Four finger blocks must be tied to a hand's palm frame. Datum: wrist axis at the hub's top; x to the thumb, y to the palm, z up.

- Knuckles: (29, −8.5, 91.5), (8, −8.5, 93), (−13.4, −8.5, 90), (−34.2, −3, 85.5); splayed 2, 0, −4, −5°, turned 0, 0, −2, −4°.
- Blocks: 8.3 wide; back 3.2 behind the knuckle, foot 15.5 below, M2 threads 7.5 and 12.5 below.
- Frame posts: x = 18, −1, −21; face y = −5.8; M2.5 threads at z = 51.8 and 61.2; 2 mm dowels at z = 56.5 in the outer two.
- Back shell: 1.6 thick, its wavy top edge needs a finished border; tapping screws at (18.6, 79.5) and (−23, 78.5).
- Circuit board: needs backing at (−2.3, 68.1), y = −13.6.

A loaded finger presses its block down with 470 N. Fingers 14.4 wide fold past. 1,000 yearly.

No two finger seats share an angle, and the border follows a wavy edge. Milling that from solid would take many set-ups, so the bar is an investment casting in A356, machined only where it locates.

Each block stands in a pocket 8.8 mm wide at its back. The 470 N goes into a ledge under the block's foot, so it does not shear the two countersunk M2 screws, which hold the block back against 3 mm of metal. The pockets widen toward the palm to let the fingers fold.

Three legs lap the frame's posts. They are 7 mm deep, and their lap faces are milled together so that the bar sits without twist. Six screws clamp it, and two reamed holes take the dowels.

The top edge is a 2 mm rim that covers the shell's edge. A 3 mm stud reaches back to the board.

The part in CadQuery (millimetres):

```python
"""Knuckle bar. x and y are as in the brief; z counts from 169.5 below the hub's top."""

import math
import cadquery as cq

STATIONS = (0.95, 0.77, 0.52, 0.25, -0.03, -0.27, -0.53, -0.77, -0.95)
ROUND = tuple(23 * math.sqrt(1 - f * f) for f in STATIONS)
SKIN = (
    (169.3, -23, 23, *ROUND, *ROUND),
    (174, -26, 26.5, 8, 15, 19.5, 22, 22.5, 22, 19.5, 15, 8, 8.5, 16.5, 21, 23, 23.5, 23, 21, 16.5, 8.5),
    (181, -35, 33, 8, 15, 19.5, 21.5, 22, 21.5, 19, 13.5, 6.5, 9.5, 17.5, 22, 24, 24, 24, 23, 19, 11.5),
    (190, -39.5, 36.5, 8, 15.5, 20, 21.5, 22, 21.5, 19.5, 13.5, 6.5, 9, 16, 21, 23, 23, 23, 23, 20.5, 13),
    (205, -41.5, 38.5, 9, 17, 20, 21.5, 21.5, 21, 19.5, 14.5, 6.5, 7, 13, 17, 19, 19, 20, 22, 20.5, 13),
    (222, -42.5, 39.5, 10, 18, 20.3, 21, 21, 20.9, 20.1, 16.5, 7, 6, 11, 13, 13, 14, 16.5, 19, 19, 12),
    (238, -42.5, 39.5, 11, 18, 19.9, 20.5, 20.5, 20.4, 19.6, 16.5, 7, 6, 11, 11, 11, 11, 13, 16, 17.5, 11.5),
    (252, -42.5, 39.5, 13.2, 18, 17.5, 20, 18.5, 19, 16.5, 15, 8, 6, 11, 11, 11, 11, 13, 16, 17.5, 11.5),
    (270, -42.5, 39.5, 13.8, 17, 15, 18.5, 15.5, 17.3, 14.6, 14.2, 8, 6, 11, 11, 11, 11, 13, 16, 17.5, 11.5),
)
WIDEST_Y = 0
SHELL_T = 1.5
RIM = ((-48, 255.5), (-41.5, 257.7), (-33, 259.1), (-23.5, 260.3), (-12.5, 263.7), (-3, 263.4), (8.5, 265.3), (20, 263.6), (30, 264.7), (39, 263.2), (45, 261))
RIM_T, RIM_Y, RIM_FALL = 2, -17, 0.25  # the line holds at RIM_Y, and falls toward the palm
MODE_X = -2.3
MODE_Z = 237.6
FINGERS = {  # knuckle, splay, yaw
    "index": ((29, -8.5, 261), 2, 0),
    "middle": ((8, -8.5, 262.5), 0, 0),
    "ring": ((-13.4, -8.5, 259.5), -4, -2),
    "little": ((-34.2, -3, 255), -5, -4),
}
PIN_D = 2
BLOCK_BACK = -3.2
BLOCK_FOOT = -15.5
BLOCK_SCREWS = (-7.5, -12.5)
POST_BACK = -5.8
POST_TOP = 234
POST_W = 7.2
POST_SCREWS = (221.3, 230.7)
POSTS = (18, -1, -21)
POST_DOWELS = [(x, sum(POST_SCREWS) / 2) for x in POSTS[::2]]
BAR_FRONT, BAR_BACK, BAR_LEG_BACK, BAR_FOOT = -7.3, -15.3, -12.8, 217.8
BOARD_Y = -13.6
SHELL_SCREWS = ((18.6, 249), (-23, 248))
SHELL_SEAT = -9.3


def block(x0, x1, y0, y1, z0, z1):
    return cq.Workplane("XY", origin=(x0, y0, z0)).box(x1 - x0, y1 - y0, z1 - z0, centered=False)


def along_x(points, x0, x1):
    """An outline drawn in (y, z), from x0 to x1."""
    return cq.Workplane("YZ", origin=(x0, 0, 0)).polyline(points).close().extrude(x1 - x0)


def along_y(points, y0, y1):
    """An outline drawn in (x, z), from y0 to y1."""
    return cq.Workplane("XZ", origin=(0, y0, 0)).polyline(points).close().extrude(y0 - y1)


def along_z(points, z0, z1):
    return cq.Workplane("XY", origin=(0, 0, z0)).polyline(points).close().extrude(z1 - z0)


def bored(d, depth, sink=0, toward=1):
    """What a drill and a countersink take away, from the origin along y (toward 1) or against it (toward -1)."""
    r, lip = d / 2, max(sink - d, 0) / 2
    profile = [(0, 0), (r + lip, 0)] + [(r, lip)] * bool(lip) + [(r, depth), (0, depth + 0.6 * r)]
    return cq.Workplane("XY").polyline([(u, toward * v) for u, v in profile]).close().revolve(360, (0, 0, 0), (0, 1, 0))


def eased(rows, steps, s):
    """The row at s along curves that pass through the given rows, so many steps apart, and never overshoot them."""
    rates = [[(v - u) / h for u, v in zip(a, b)] for a, b, h in zip(rows, rows[1:], steps)]
    slopes, k = [rates[0], *([2 * p * q / (p + q) if p * q > 0 else 0 for p, q in zip(a, b)] for a, b in zip(rates, rates[1:])), rates[-1]], 0
    while k < len(steps) - 1 and s > steps[k]:
        s, k = s - steps[k], k + 1
    t, h = s / steps[k], steps[k]
    return [(1 + 2 * t) * (1 - t) ** 2 * a + t * (1 - t) ** 2 * h * p + t * t * (3 - 2 * t) * b + t * t * (t - 1) * h * q for a, b, p, q in zip(rows[k], rows[k + 1], slopes[k], slopes[k + 1])]


def skin_line(z, side):
    """The skin at one height, from the thumb edge across the back (side -1) or the palm (side 1)."""
    _, left, right, *depths = eased(SKIN, [b[0] - a[0] for a, b in zip(SKIN, SKIN[1:])], z - SKIN[0][0])
    across = [cq.Vector((left + right) / 2 + f * (right - left) / 2, side * y, z) for f, y in zip(STATIONS, depths[9:] if side > 0 else depths[:9])]
    return cq.Edge.makeSpline(
        [cq.Vector(right, WIDEST_Y, z), *across, cq.Vector(left, WIDEST_Y, z)],
        tangents=[cq.Vector(-0.03, side, 0), cq.Vector(-0.03, -side, 0)],
        scale=False,
    )


def skin_grid():
    heights = [SKIN[0][0] + (SKIN[-1][0] - SKIN[0][0]) * k / 21 for k in range(22)]
    return [[skin_line(z, side).positions([k / 20 for k in range(21)]) for side in (-1, 1)] for z in heights]


GRID = skin_grid()


def skin(depth=0.0):
    """The palm as one solid, so far under its skin."""
    sections = []
    for i, level in enumerate(GRID):
        edges, shift = [], cq.Vector(0, 0, 0.02 * depth * ((i == len(GRID) - 1) - (i == 0)))
        for half, side in ((0, -1), (1, 1)):
            row, points = level[half], []
            for k, p in enumerate(row):
                run = (row[k + 1] - row[k - 1]).normalized() if 0 < k < 20 else cq.Vector(0, side if k == 0 else -side, 0)
                out = cq.Vector(run.y, -run.x, 0) * side
                rise = GRID[min(i + 1, len(GRID) - 1)][half][k] - GRID[max(i - 1, 0)][half][k]
                points.append(p + shift - out * (depth * math.hypot(1, rise.dot(out) / rise.z)))
            step = (points[1] - points[0]).Length, (points[-1] - points[-2]).Length
            edges.append(cq.Edge.makeSpline(
                points,
                tangents=[cq.Vector(-0.03, side, 0) * step[0], cq.Vector(-0.03, -side, 0) * step[1]],
                parameters=[float(k) for k in range(21)],
                scale=False,
            ))
        sections.append(cq.Wire.assembleEdges(edges))
    return cq.Workplane(obj=cq.Solid.makeLoft(sections))


BASES = [
    cq.Location(knuckle) * cq.Location((0, 0, 0), (0, 1, 0), splay) * cq.Location((0, 0, 0), (0, 0, 1), yaw)
    for knuckle, splay, yaw in FINGERS.values()
]


def at_knuckles(body):
    """A copy of the body at each knuckle."""
    return cq.Workplane(obj=cq.Compound.makeCompound([body.val().moved(base) for base in BASES]))


def under_rim(lift=0.0):
    """All that lies below the wavy line of the knuckles."""
    line = [(x, z + lift) for x, z in RIM]
    wire = (
        cq.Workplane("XZ", origin=(0, RIM_Y - 40, 40 * RIM_FALL))
        .spline(line)
        .lineTo(line[-1][0], 150)
        .lineTo(line[0][0], 150)
        .close()
        .val()
    )
    return cq.Workplane(obj=cq.Solid.extrudeLinear(wire, [], cq.Vector(0, 100, -100 * RIM_FALL)))


def bar_pockets():
    """A seat with a ledge for each knuckle block, and room for its finger to fold."""
    seat = along_z([(-4.4, BLOCK_BACK), (4.4, BLOCK_BACK), (5.4, 9), (-5.4, 9)], BLOCK_FOOT, 0)
    fold = along_z([(-7.6, -4), (-4.6, -5.2), (4.6, -5.2), (7.6, -4), (8.6, 9), (-8.6, 9)], -9, 15).intersect(
        along_x([(-6, -2.5), (-1, -7.5), (9, -7.5), (9, 15), (-6, 15)], -9, 9)
    )
    return at_knuckles(seat.union(fold))


bar = skin().intersect(block(-60, 60, -40, BAR_FRONT, 241, 269)).intersect(under_rim(RIM_T))
bar = bar.faces(">Z").edges().sort(lambda edge: edge.Length())[-1].fillet(1.2)

inside = skin(SHELL_T + 0.4).intersect(
    along_x([(BAR_LEG_BACK, 230), (0, 230), (0, 269), (BAR_BACK, 269), (BAR_BACK, 253), (BAR_LEG_BACK, 251)], -60, 60)
)
bar = bar.cut(under_rim().cut(inside))

for x in POSTS:  # legs that lap on the frame's posts
    bar = bar.union(along_x(
        [(BAR_LEG_BACK, BAR_FOOT), (POST_BACK, BAR_FOOT), (POST_BACK, POST_TOP + 1), (POST_BACK - 0.3, POST_TOP + 1),
         (POST_BACK - 0.3, 243), (BAR_FRONT, 245.5), (BAR_LEG_BACK, 245.5)],
        x - POST_W / 2, x + POST_W / 2,
    ))
bar = bar.union(along_y([(POSTS[-1], POST_TOP), (POSTS[-1], 242), (-33, 242), (-33, 236.5)], BAR_LEG_BACK, BAR_FRONT))
# backs the board under the mode switch
bar = bar.union(cq.Workplane("XZ", origin=(MODE_X, BAR_LEG_BACK, MODE_Z)).circle(3 / 2).extrude(BAR_LEG_BACK - BOARD_Y))

ledges = at_knuckles(block(-4.3, 4.3, BLOCK_BACK - 3, BLOCK_BACK + 2, BLOCK_FOOT - 1.5, -4.8))
bar = bar.union(ledges.intersect(skin(SHELL_T + 0.3)))
bar = bar.cut(bar_pockets())
bar = bar.cut(block(-60, -39.5, -9.8, 0, 230, 270))  # the rim's end beside the little finger
bar = bar.cut(at_knuckles(
    along_z([(-3.3, BLOCK_BACK - 3), (3.3, BLOCK_BACK - 3), (4.2, -16), (-4.2, -16)], BLOCK_FOOT - 0.3, -4.2)
))

bar = bar.cut(cq.Workplane("XZ", origin=(0, SHELL_SEAT, 0)).pushPoints(SHELL_SCREWS).circle(5.6 / 2).extrude(9))
bar = bar.cut(under_rim().cut(
    along_y([(-38.6, 200), (35.5, 200), (35.5, 254), (33.6, 258), (33.6, 280), (-38.6, 280)], -40, 0)
))

for z in BLOCK_SCREWS:
    bar = bar.cut(at_knuckles(bored(2.2, 3.2, sink=4.5).translate((0, BLOCK_BACK - 3, z))))
for x in POSTS:
    for z in POST_SCREWS:
        bar = bar.cut(bored(2.7, 7.5, sink=5.6).translate((x, BAR_LEG_BACK, z)))
for x, z in POST_DOWELS:
    bar = bar.cut(bored(PIN_D + 0.02, 3.8, sink=2.6, toward=-1).translate((x, POST_BACK, z)))
for x, z in SHELL_SCREWS:
    bar = bar.cut(bored(2.4, 2.2, toward=-1).translate((x, BAR_FRONT, z)))

result = bar
```
